Operators of a dispensing robot (400 a year) set the needle's lean by hand, moving a syringe holder along a 60 mm radius through at least 90 degrees and clamping it with one M4 button-head screw and an 8 mm washer, put in from behind. From that radius' centre, a flat hanger behind the part spans 8 mm left to 26 mm right and starts 47.5 mm up; its M3 threads lie (right, up) at 1.2, 67.7, at 22.6, 63.8 and at 4.6, 52.1, and screw and washer must slide past it. A slot through the hanger, 4.3 mm wide on the 60 mm radius and from 2 degrees left of the vertical to 20 degrees right, lets a 2.5 mm hex key reach the screw. A stall pushes the needle tip, 6 mm below the centre and 22 mm right, with 125 N from any horizontal direction.

An arc with a slot gives place and lean from one screw. The slot is 4.3 mm wide on the 60 mm radius and lets the screw travel 102 degrees. Between the ends of the hanger's key slot and the hanger's edges lie two bands of about 6.5 degrees where no key reaches the screw. There the holder slides but can't be clamped: the operator stops beside the band and turns the holder on its screw to get the lean.

The screw's head has to pass between arc and hanger, so the back carries a groove 8.4 mm wide and 3.2 mm deep: washer and head need 2.7 mm. With 8 mm plate, 4.8 mm remains to clamp on. From the front, three M3 heads sink 3.2 mm, out of the holder's way.

The arc runs from 47 to 73 mm radius. Just past the hanger the worst load is twist, 125 N x 56 mm = 7 N m. An 8.8 mm strip is left on each side of the groove. Holes weaken the inner one, but the outer strip alone would take the twist at about 60 MPa of shear, which 6061-T6 bears.

It is milled from plate, groove and slot from the back and counterbores from the front, then anodised. Besides one of the fastening holes, the inner strip has three holes of 3.4 mm.

The part in CadQuery (millimetres):

```python
"""Arc bracket."""

import math
import cadquery as cq

ARC_EDGES, ARC_END, ARC_T = ((47, -47), (73, -42)), 70, 8  # each edge's radius and first angle, and the angle where both end
SLOT_R, SLOT_ANGLES, SLOT_W = 60, (-38, 64), 4.3
GROOVE_W, GROOVE_DEPTH = 8.4, 3.2  # the tilt screw's head runs in it, past the hanger
ARC_HOLE_R, ARC_HOLE_ANGLES = 52.3, (16, 27, 38)


def polar(radius, angle):
    """A point of the arc bracket, by its angle from the vertical."""
    return radius * math.sin(math.radians(angle)), radius * math.cos(math.radians(angle))


CLEARANCE = 3.4
COUNTERBORE = 6.2
GRIP = 4.8
ARC_SCREWS = [polar(r, a) for r, a in ((67.7, 1), (67.7, 19.5), (ARC_HOLE_R, 5))]


def arc_slot(angles):
    start, end = angles
    middle = (start + end) / 2
    inner, outer = SLOT_R - SLOT_W / 2, SLOT_R + SLOT_W / 2
    return (
        cq.Workplane("XY")
        .moveTo(*polar(outer, start))
        .threePointArc(polar(outer, middle), polar(outer, end))
        .tangentArcPoint(polar(inner, end), relative=False)
        .threePointArc(polar(inner, middle), polar(inner, start))
        .tangentArcPoint(polar(outer, start), relative=False)
        .close()
        .extrude(-ARC_T)
    )


def head_groove():
    return (
        cq.Workplane("XY", origin=(0, 0, -ARC_T))
        .circle(SLOT_R + GROOVE_W / 2)
        .circle(SLOT_R - GROOVE_W / 2)
        .extrude(GROOVE_DEPTH)
    )


(inner_r, inner_start), (outer_r, outer_start) = ARC_EDGES

result = (
    cq.Workplane("XY")
    .moveTo(*polar(inner_r, inner_start))
    .threePointArc(polar(inner_r, (inner_start + ARC_END) / 2), polar(inner_r, ARC_END))
    .lineTo(*polar(outer_r, ARC_END))
    .threePointArc(polar(outer_r, (outer_start + ARC_END) / 2), polar(outer_r, outer_start))
    .close()
    .extrude(-ARC_T)
    .cut(arc_slot(SLOT_ANGLES))
    .cut(head_groove())
    .pushPoints(ARC_SCREWS)
    .cboreHole(CLEARANCE, COUNTERBORE, ARC_T - GRIP)
    .pushPoints([polar(ARC_HOLE_R, angle) for angle in ARC_HOLE_ANGLES])
    .hole(CLEARANCE)
)
```
